An obstacle sensor must look out diagonally from each flat side of a drone's electronics bay: 45° between straight ahead and straight sideways. A bracket is needed for each side, 80 a year in all. One design for both sides is preferred.

Datum: a 7 mm lead hole in the side wall, at the wall's outer face.
- The wall is 2 mm laminate. It has 3.4 mm screw holes 14 mm ahead of the lead hole and 14 mm behind it, at the same height; screws come from inside.
- The sensor weighs 35 g. Its back is flat, with two 3.4 mm ear holes 64 mm apart on a level line and ears 73 mm long overall. Its lead leaves at the middle of the back.
- The middle of that back lies 32.5 mm out from the wall and 5 mm ahead of the datum.
- Flight load 2.7 g, propeller vibration, rain.

A load of about 1 N leaves stiffness and lightness to settle the form: a hollow wedge, printed in PA12, with 2 mm walls and open above and below.

One face lies on the bay's wall. The other stands at 45° and is 74 mm long, so it backs the sensor's ears fully. The wedge reaches 59 mm out from the wall and is 24 mm high.

Screws need more depth than a 2 mm wall, so a 7 mm boss stands behind each of the four holes, up to 9 mm deep, with a 2.3 mm pilot for a 2.9 mm tapping screw. A 7 mm hole in each face lets the lead run through the hollow and into the bay. Left open, the hole at the wall would let rain from the hollow follow it in, through a gap of 2.5 mm all round a 2 mm lead. So once the lead is through, that gap is filled from the hollow, through wedge and wall, with neutral-cure silicone sealant, which gives off no acid to corrode the electronics. To change a sensor, the sealant is cut out and renewed.

The shape is the same above and below its middle. Turned over, it fits the other side of the aircraft, so one piece serves both.

The model, in build123d:

```python
"""Sensor wedge. The hollow bracket that turns a corner sensor outward.

x = 0 is the outer face of the bay's side wall (the hanger), and -y points ahead.
The brief's datum, the wall's lead hole, lies at y = -46, z = 0.
"""

import math
from build123d import *

TAPPING_PILOT = {2.2: 1.8, 2.9: 2.3}
HIGH = (Align.CENTER, Align.CENTER, Align.MAX)
SIDES = (1, -1)
TRAY_X = 156.5
HANGER_T = 2
LIDAR_SCREWS = 64
CORNER_LIDAR, CORNER_LIDAR_ANGLE, WEDGE_H, WEDGE_WALL, WEDGE_SCREWS = (191, -51, 482), 45, 24, 2, (-60, -32)
LEAD_HOLE_D = 7
WEDGE_HOLE_Y = -46


def bore(d, depth):
    """A hole down from each current location."""
    Cylinder(d / 2, depth, align=HIGH, mode=Mode.SUBTRACT)


def facing(point, way, across=None):
    return Plane(origin=point, z_dir=way, x_dir=across).location


CORNER_WAY = Vector(math.sin(math.radians(CORNER_LIDAR_ANGLE)), -math.cos(math.radians(CORNER_LIDAR_ANGLE)))
WEDGE_SEAT = facing((CORNER_LIDAR[0] - TRAY_X - HANGER_T, CORNER_LIDAR[1], 0), CORNER_WAY, (-CORNER_WAY.Y, CORNER_WAY.X, 0))

near, far = [tuple((WEDGE_SEAT * Pos(s * (LIDAR_SCREWS / 2 + 5), 0, 0)).position)[:2] for s in (-1, 1)]
screws = [WEDGE_SEAT * Pos(s * LIDAR_SCREWS / 2, 0, 0) for s in SIDES] + [facing((0, y, 0), (-1, 0, 0)) for y in WEDGE_SCREWS]
with BuildSketch() as outline:
    Polygon((0, near[1]), near, far, (far[0] - 5, far[1] + 5), (0, far[1] + 5), align=None)
with BuildPart() as wedge:
    with BuildSketch():
        add(outline.sketch)
        offset(amount=-WEDGE_WALL, mode=Mode.SUBTRACT)
    extrude(amount=WEDGE_H / 2, both=True)
    with Locations(screws):
        Cylinder(3.5, 9, align=HIGH)
    extrude(outline.sketch, amount=WEDGE_H / 2, both=True, mode=Mode.INTERSECT)
    with Locations(screws):
        bore(TAPPING_PILOT[2.9], 9)
    with Locations(WEDGE_SEAT, facing((0, WEDGE_HOLE_Y, 0), (-1, 0, 0))):
        bore(LEAD_HOLE_D, 10)  # the lead's way; at the wall, silicone sealant fills the gap round the lead

result = wedge.part
```
